- Holds the upper end of a fixed gear pin in a plastic cover, and stops the gear below from rising.
- Datum: floor of the dish in the top of that gear, with the gear in its nominal position, z = 0. The dish is 10.6 mm across and 1.0 mm deep, and the cover's boss reaches into it.
- Pin: 1.98 mm diameter, hardened, ends at z = 2.7. It pushes in from below by hand when the cover is lowered blind.
- Cover: a 7.4 mm boss whose face is at z = 0.35, with a hole of 4.96 mm up to z = 2.8.
- The gear turns at up to 410 rpm and needs 0.15 mm of play under this part.
- Side load from the pin: about 250 N at stall.
- Greased room, 20,000 a year.

Straight into plastic, a 2 mm pin would press with 250 / (1.98 x 2.35) = 54 MPa. The bush spreads that over 5 mm of diameter, to about 21 MPa. Brass also makes a good thrust face for a steel gear, and turns and bores well from bar.

The body is 5.0 mm across, 0.04 mm over the hole, so it stays put once pressed in. It is 2.6 mm long with its flange, fills nearly the full depth of the hole, and holds 2.55 mm of the pin.

A flange, 6.0 mm across and 0.2 mm thick, seats on the boss and sets the bush's depth. Its face then lies at z = 0.15, as the gear's play asks.

The bore is 1.985 mm, a push fit with 0.005 mm of play. Since the pin has to find it blind, the mouth at the flange has a 0.15 mm chamfer. The far end is chamfered outside for pressing in.

The part in build123d (millimetres):

```python
"""Long bush. Here z = 0 is the flange's face, which lies at z = 0.15 in the brief; z points up, into the cover."""

from build123d import *

PIN_D = 1.98
PIN_SEAT_PLAY = 0.005
BUSH_D = 5.0
LONG_BUSH_L = 2.6
BUSH_FLANGE_D = 6.0
BUSH_FLANGE_T = 0.2
BUSH_CHAMFER = 0.15
UP = (Align.CENTER, Align.CENTER, Align.MIN)
length = LONG_BUSH_L

with BuildPart() as bush:
    Cylinder(BUSH_FLANGE_D / 2, BUSH_FLANGE_T, align=UP)
    Cylinder(BUSH_D / 2, length, align=UP)
    chamfer(bush.edges().group_by(Axis.Z)[-1], BUSH_CHAMFER)
    Hole((PIN_D + PIN_SEAT_PLAY) / 2)
    chamfer(bush.edges().filter_by(GeomType.CIRCLE).group_by(Axis.Z)[0].sort_by(SortBy.RADIUS)[0], BUSH_CHAMFER)

result = bush.part
```
